Lower half of a slide-in drone battery; owners change it without tools. Millimetres: x left, y toward the tail, z up.

- Cell: 26 × 62 × 11, 38 g, centred at y 18.8.
- Charger board: 26 × 11.8 × 1, upright, front face y −14.4. Through the pack's front, y −19.4, it shows a power socket (8 wide, x 0, z 21.3), a micro-USB socket (3.4 × 8.4 at x 8.9, z 20.9) and a lamp (x −9.4, z 24.5). Plugs push on it.
- Lid: welded on at z 25. From its roof a cross wall reaches down to z 24 behind the charger board, and a rib at y 50.7, behind the cell, down to z 15.3, to keep a catch from being pressed into the pouch.
- Hull: rails with tops at z 14.2, guides at x ±14.6, floor top at z 11.7. A slot 6.8 wide through the 1.2 floor runs from y 40.5 to y 45.6, for a catch.

The tail end is free for a grip, up to y 60. It must not slide out in flight. 100,000 a year.

The guides leave 29.2 mm, so the tray is 28.8 mm wide, with its floor 0.1 mm above the rails. ABS is injection moulded with 1.1 mm walls; it welds to the lid and is springy enough for a latch in one piece.

That latch is a tongue 11 mm wide and 23 mm long, freed by a slit in a heel that hangs below the floor. It tapers from 1.7 to 1.15 mm, which spreads the bending. A barb reaches 1.1 mm into the hull's slot. Its 18° ramp rides in by itself, and its square back holds. A thumb pad at the tail lifts it with about 5 N. At the root that gives 5 × 21 / 5.3 = 20 MPa, about half of what ABS bears. The lid's rear rib stops a harder push before the tongue reaches the cell.

The charger board stands between side ribs and a cross wall 2.6 mm high. The plugs push above that wall's top, at z 18, so it shares their push with the lid's cross wall. Notches open to the rim form the three front openings without slides. The tail narrows to a ribbed grip that ends at y 55.5.

The model, in FreeCAD:

```python
"""Battery tray."""

import math
import FreeCAD as App
import Part
from FreeCAD import Vector

WALL = 1.2
DRAFT = 1.0
RIB_DRAFT = 0.6
SHUT_OFF = 3  # lean of the edges along which the mould's halves meet
GAP = 0.1  # between mouldings that sit side by side
BELLY_Z = 10.5
PACK_X = 14.4
PACK_FRONT_Y = -19.4
PACK_REAR_Y = 51.2
PACK_Z = 14.3
PACK_SPLIT_Z = 25
PACK_WALL = 1.1
LID_T = 1
CELL_Z = PACK_Z + PACK_WALL  # the cell has a tenth of its thickness free above it, to swell
GRIP_X, GRIP_Y, GRIP_RIBS_Y = 9.3, 55.5, (52.6, 54.1)
HEEL_X, HEEL_Y, HEEL_Z = 7.8, 28.2, BELLY_Z + WALL + 0.2
TONGUE_W, TONGUE_T, LATCH_ROOT_Y, THUMB_Y, THUMB_Z, THUMB_W = 11, (1.7, 1.15), 30.2, (48.6, 53.2), 8.8, 9  # it frees with about 5 N
LATCH_W = 6
LATCH_Y = 45.2
LATCH_BARB = 1.1
LATCH_RAMP = 18
PLUG_W = 11
PLUG_H = 6
SOCKET_L = 5
CHARGER_W, CHARGER_H = 26, 11.8
PLUG_Z = CELL_Z + CHARGER_H / 2
USB_AT, USB_OPENING = (8.9, -0.4), (3.4, 8.4)  # micro-USB B, upright on the charger board
CHARGE_LAMP = (-9.4, 3.2)
BOARD_T = 1


def tan(angle):
    return math.tan(math.radians(angle))


def both(half):
    """A whole outline from its left half, given from nose to tail."""
    return [*half, *((-p[0], *p[1:]) for p in reversed(half) if p[0])]


def rect(x0, x1, y0, y1, r=0):
    return [(x0, y0, r), (x1, y0, r), (x1, y1, r), (x0, y1, r)]


def centred(x, y, w, h, r=0):
    return rect(x - w / 2, x + w / 2, y - h / 2, y + h / 2, r)


def outline(points, z, inset=0.0, taper=0.0, least_r=0.25):
    """The wire at height z round corners (x, y, radius), counterclockwise, drawn in by inset and then by taper."""
    spots, corners = [Vector(p[0], p[1], z) for p in points], []
    for k, spot in enumerate(spots):
        u = (spot - spots[k - 1]).normalize()
        v = (spots[(k + 1) % len(spots)] - spot).normalize()
        turn = math.atan2(u.cross(v).z, u.dot(v))
        side = math.copysign(1, turn)
        inward = Vector(-(u + v).y, (u + v).x, 0).normalize()
        p = spot + inward * ((inset + taper) / math.cos(turn / 2))
        if points[k][2]:
            r = max(points[k][2] - inset * side, least_r) - taper * side
            leg = r * abs(math.tan(turn / 2))
            corners.append((p - u * leg, p + inward * (side * (r / math.cos(turn / 2) - r)), p + v * leg))
        else:
            corners.append((p,))
    edges = []
    for corner, following in zip(corners, [*corners[1:], corners[0]]):
        if len(corner) > 1:
            edges.append(Part.Arc(*corner).toShape())
        edges.append(Part.LineSegment(corner[-1], following[0]).toShape())
    return Part.Wire(edges)


def drafted(points, start, end, draft=DRAFT, inset=0.0):
    """The outline at start, extruded to end; it narrows on the way by draft, or widens if that is negative."""
    taper = abs(end - start) * tan(draft)
    least_r = 0.25 + max(taper, 0)
    return Part.makeLoft([outline(points, start, inset, 0, least_r), outline(points, end, inset, taper, least_r)], True, True)


def across(points, width):
    """A profile of (y, z) points, extruded to width about the middle plane."""
    corners = [Vector(-width / 2, y, z) for y, z in points]
    return Part.Face(Part.makePolygon([*corners, corners[0]])).extrude(Vector(width, 0, 0))


def pair(shape):
    return [shape, shape.mirror(Vector(0, 0, 0), Vector(1, 0, 0))]


def pack_plan():
    return both([(PACK_X, PACK_FRONT_Y, 1.2), (PACK_X, PACK_REAR_Y, 1.2), (GRIP_X, PACK_REAR_Y, 0.4), (GRIP_X, GRIP_Y, 1.2)])


def pack_tray_form(wall=0.0):
    form = drafted(pack_plan(), PACK_SPLIT_Z, PACK_Z + wall, RIB_DRAFT, wall)
    heel = drafted(rect(-HEEL_X, HEEL_X, HEEL_Y, GRIP_Y - 0.2, 0.6), PACK_Z + 1.5, HEEL_Z + wall, inset=wall)
    return form.fuse(heel).removeSplitter()


def pack_notches():
    """For the blade socket, the charging socket and the charge lamp."""
    openings = ((0, PLUG_W - 2.8, PLUG_H / 2 - 1), (USB_AT[0], USB_OPENING[0], USB_OPENING[1] / 2 - USB_AT[1]), (CHARGE_LAMP[0], 1.4, 0.7 - CHARGE_LAMP[1]))
    return [drafted(rect(x - w / 2, x + w / 2, PACK_FRONT_Y - 20, PACK_FRONT_Y + 1.6), PLUG_Z - below, PACK_SPLIT_Z, -SHUT_OFF) for x, w, below in openings]


def charger_backing(start, end, more):
    """A cross wall in each half of the case takes the push of both plugs; it is open behind the charging socket's legs."""
    x, y = PACK_X - PACK_WALL + more, PACK_FRONT_Y + SOCKET_L + BOARD_T + 0.05
    return [drafted(rect(*ends, y, y + LID_T), start, end, RIB_DRAFT) for ends in ((-x, USB_AT[0] - 2.2), (USB_AT[0] + 2.2, x))]


def grip_ribs(end):
    height = PACK_SPLIT_Z - end
    ribs = []
    for y in GRIP_RIBS_Y:
        ribs += pair(Part.makeCone(1.1 / 2, 1.1 / 2 - height * tan(DRAFT), height, Vector(GRIP_X - GAP, y, PACK_SPLIT_Z), Vector(0, 0, -1)))
    return ribs


def barb():
    tip = BELLY_Z + WALL - LATCH_BARB
    return [(LATCH_Y - 0.4 - (HEEL_Z - tip) / tan(LATCH_RAMP), HEEL_Z), (LATCH_Y - 0.4, tip), (LATCH_Y, tip), (LATCH_Y, HEEL_Z)]


front, tip = THUMB_Y
tray = pack_tray_form().cut(pack_tray_form(PACK_WALL))
tray = tray.cut(pack_notches()).removeSplitter()
tray = tray.fuse(grip_ribs(PACK_Z)).removeSplitter()
# the charger board stands in a slot
slot = pair(drafted(rect(CHARGER_W / 2 - 0.9, PACK_X - PACK_WALL / 2, PACK_FRONT_Y + SOCKET_L - 1.25, PACK_FRONT_Y + SOCKET_L - 0.05), CELL_Z, PACK_SPLIT_Z - 2, RIB_DRAFT))
tray = tray.fuse(charger_backing(CELL_Z, CELL_Z + 2.6, 0.2) + slot).removeSplitter()
# latch: a tapered tongue in the heel's floor, with a barb and a ribbed, hooked thumb pad
tray = tray.fuse(drafted(rect(PACK_WALL / 2 - HEEL_X, HEEL_X - PACK_WALL / 2, HEEL_Y + PACK_WALL / 2, LATCH_ROOT_Y), HEEL_Z + PACK_WALL, CELL_Z)).removeSplitter()
tray = tray.cut(Part.makeBox(TONGUE_W + 2, tip + 0.9 - LATCH_ROOT_Y, PACK_WALL, Vector(-TONGUE_W / 2 - 1, LATCH_ROOT_Y, HEEL_Z)))
tongue = across([(LATCH_ROOT_Y - 1, HEEL_Z), (tip, HEEL_Z), (tip, HEEL_Z + TONGUE_T[1]), (LATCH_ROOT_Y, HEEL_Z + TONGUE_T[0]), (LATCH_ROOT_Y - 1, HEEL_Z + TONGUE_T[0])], TONGUE_W)
tray = tray.fuse(tongue).removeSplitter()
tray = tray.fuse(across(barb(), LATCH_W)).removeSplitter()
tray = tray.fuse(drafted(rect(-THUMB_W / 2, THUMB_W / 2, front, tip), HEEL_Z, THUMB_Z, 2)).removeSplitter()
for y, h in ((front + 0.7, 0.3), (front + 2.2, 0.3), (tip - 0.7, 1)):
    tray = tray.fuse(drafted(centred(0, y, THUMB_W - 0.4, 1), THUMB_Z, THUMB_Z - h, 3))
tray = tray.cut(drafted(rect(1.3 - THUMB_W / 2, THUMB_W / 2 - 1.3, front + 1.3, tip - 1.3), HEEL_Z + TONGUE_T[0], THUMB_Z + WALL, 2))

result = tray.removeSplitter()
Part.show(result)
```
